We need the visible board that fills the front of a table frame between the rail over its drawer and the table top. Take the middle of its lower front edge as datum; y runs back and z up.

- Below, at z = 0: the drawer's upper rail, 33 mm deep between the legs. Its lock slot, y 20–26, must stay open.
- At the ends: leg heads with inner faces at x = ±171 and outer faces at x = ±204, cut back 8 mm from the front.
- Behind: a top rail between the legs, front face at y = 8, underside at z = 30.5.
- Above: the top's underside at z = 40.5.

The top rail takes the frame's sideways forces. This board ties it to the upper rail along their length, so that the two thin rails stiffen each other. 40 a year, indoors.

Tying two thin rails together asks for long glue faces, so I make this a solid mahogany board and not just a facing.

The front 8 mm runs the full 408 mm and 40.5 mm high. It covers both leg heads, with 33 x 40.5 mm of glue face on each. Between the legs the board is 17 mm deep. That gives a 342 x 17 mm joint on the upper rail and stops 3 mm short of the lock's slot.

The top rail needs its place, so the back is rebated above z = 30.5. The rail then lies on a step 9 mm wide and against the upright face behind the front, and is glued to both.

It is planed and routed, with the grain along its length, and varnished with the rest of the frame after gluing up.

The model, in OpenSCAD:

```openscad
// Band. Glued along its length to the upper rail, and by its rebate to the top rail.

$fn = 96;

HEIGHT = 720;
TOP_T = 16;
UNDER = HEIGHT - TOP_T;
FRAME_W = 408;
FRIEZE_Z = 570;
LEG = 33;
SPAN_X = FRAME_W - 2 * LEG;
RAIL_H = 14;
UPPER_RAIL_H = 8;
OPENING_H = 71.5;
OPENING_Z = FRIEZE_Z + RAIL_H;
UPPER_RAIL_Z = OPENING_Z + OPENING_H;
BAND_Z = UPPER_RAIL_Z + UPPER_RAIL_H;
APRON_T = 17;
LAP = 8;  // band, upper rail and drawer front lap over the leg heads
TOP_RAIL_H = 10;

// A box centred on x, with its front at y = 0 and its underside at z = 0.
module block(width, depth, height) {
    translate([-width / 2, 0, 0])
        cube([width, depth, height]);
}

union() {
    block(FRAME_W, LAP, UNDER - BAND_Z);
    block(SPAN_X, APRON_T, UNDER - TOP_RAIL_H - BAND_Z);
}
```
